A driverless pallet carrier has a scanner guard on two of its corners, and this part gives the guard's lower bolts a hold below the frame. Take the middle of the corner as datum, with heights from the floor: the frame tube's underside is at 196 mm, its long edges are rounded to 7.5 mm, and two M8 bolts come in level at 150 mm height, 25 mm to each side. Each bolt clamps a 24 mm round spacer against the lug's outer face, which is flush with the tube's. A caster plate, welded under the same tube, ends 3 mm behind the lug. The scanner's leads pass between the bolts at the same height and need a 26 mm way. A 1 kN knock on the guard's nose puts about 1.7 kN on the two bolts together, pushing inward. The firm needs 48 a year, for indoor use.

The lug hangs from the tube like a short cantilever, so bending sets its thickness. From the bolts up to the tube is 46 mm, and 1.7 kN over that gives 78 Nm. An 80 mm wide plate of 9.53 mm sees about 65 MPa, well inside mild steel S235, which also welds easily to the tube. Under the tube's rounded edge the lug's top touches only over its inner 2 mm, so the weld must fill the groove along the outer face, which a knock pulls open. With a 4 mm throat, 6 mm from where the lug bears, that weld takes 13 kN over 80 mm, or about 41 MPa. Inside, the caster plate leaves room for a 3 mm fillet at most.

The same thickness gives the M8 threads 9.5 mm of hold, more than their diameter, so no nuts are needed behind. I laser cut the outline and holes from plate, tap two of them, and powder coat the lug after welding.

The 26 mm lead hole leaves 8 mm of metal to each thread. The plate ends 24 mm below the bolts, and its two lower corners are rounded to 8 mm.

The model, in FreeCAD:

```python
"""Scanner lug. Welded under a corner rail, it takes the guard's lower bolts.

Drawn lying down: x runs across from the corner's middle, y is the height above the floor,
and z points outward, with the lug's outer face at z = 9.53.
"""

import FreeCAD as App
import Part
from FreeCAD import Vector

T23 = 2.28
T10 = 9.53
BASE_TOP = 300
TUBE_H = 101.6
FRAME_TOP = BASE_TOP - T23
FRAME_LOW = FRAME_TOP - TUBE_H
GUARD_BOLTS = [(-25, 220), (25, 220)]
SCANNER_CABLE_Z = 150
LOWER_BOLTS = [(v, SCANNER_CABLE_Z) for v, _ in GUARD_BOLTS]  # into a lug under the frame


def holes(part, start, end, d, spots):
    """Cuts round holes along z."""
    return part.cut([Part.makeCylinder(d / 2, end - start, Vector(x, y, start)) for x, y in spots])


low = SCANNER_CABLE_Z - 24
lug = Part.makeBox(80, FRAME_LOW - low, T10, Vector(-40, low, 0))
corners = [e for e in lug.Edges if abs(e.CenterOfMass.y - low) < 1e-6 and abs(e.Length - T10) < 1e-6]
lug = lug.makeFillet(8, corners)
lug = holes(lug, 0, T10, 8, LOWER_BOLTS)
lug = holes(lug, 0, T10, 26, [(0, SCANNER_CABLE_Z)])

result = lug
Part.show(result)
```
